- Lies between a gripper's steel-pinned aluminium finger and the machined part that it lifts, so that the part isn't marked and small unevenness is taken up.
- The finger's flat face is 42 mm long and 104 mm high.
- Two 10 mm pins stand 15 mm out of that face, 70 mm apart, one above the other, centred on its height and 18 mm from the finger's free end. They carry the part's weight and must still enter it by at least 10 mm.
- Squeeze: no more than 1,600 N in normal use and 2,200 N at the peak.
- Parts may be oily.
- The pad wears, and the plant's fitters replace it.
- Needed: 12 a year.

Oil on the parts points to nitrile rubber. Twelve flat pads a year don't pay for a mould, so they are cut from sheet.

The pins limit the thickness. They stand out 15 mm and need 10 mm in the part, so the pad may be 5 mm at most. At 4 mm, 11 mm of pin is left.

The pad is 30 × 92 mm, inside the finger's face on all sides, so its edges don't catch. With the holes taken out, about 2,570 mm² bears: 1,600 / 2,570 = 0.6 MPa, and 0.9 MPa at the peak.

The holes are 11 mm for the 10 mm pins. The rubber can therefore squeeze sideways without gripping them, and the pins alone carry the weight. The back is plain and is glued to the finger, so a worn pad can be peeled off.

The part in build123d (millimetres):

```python
"""Jaw pad."""

from build123d import *

CLEAR = {3: 3.4, 4: 4.5, 5: 5.5, 6: 6.6, 8: 9, 10: 11, 12: 13.5, 16: 17.5, 20: 22}


def grid(xs, ys):
    return [(x, y) for x in xs for y in ys]


def both(value):
    return -value, value


def pierce(points, d):
    with Locations(*points):
        Circle(d / 2, mode=Mode.SUBTRACT)


PAD = (30, 92, 4)
GRIP_PINS = grid((0,), both(35))
GRIP_PIN_D = 10

with BuildPart() as pad:
    with BuildSketch():
        Rectangle(*PAD[:2])
        pierce(GRIP_PINS, CLEAR[GRIP_PIN_D])
    extrude(amount=PAD[2])

result = pad.part
```
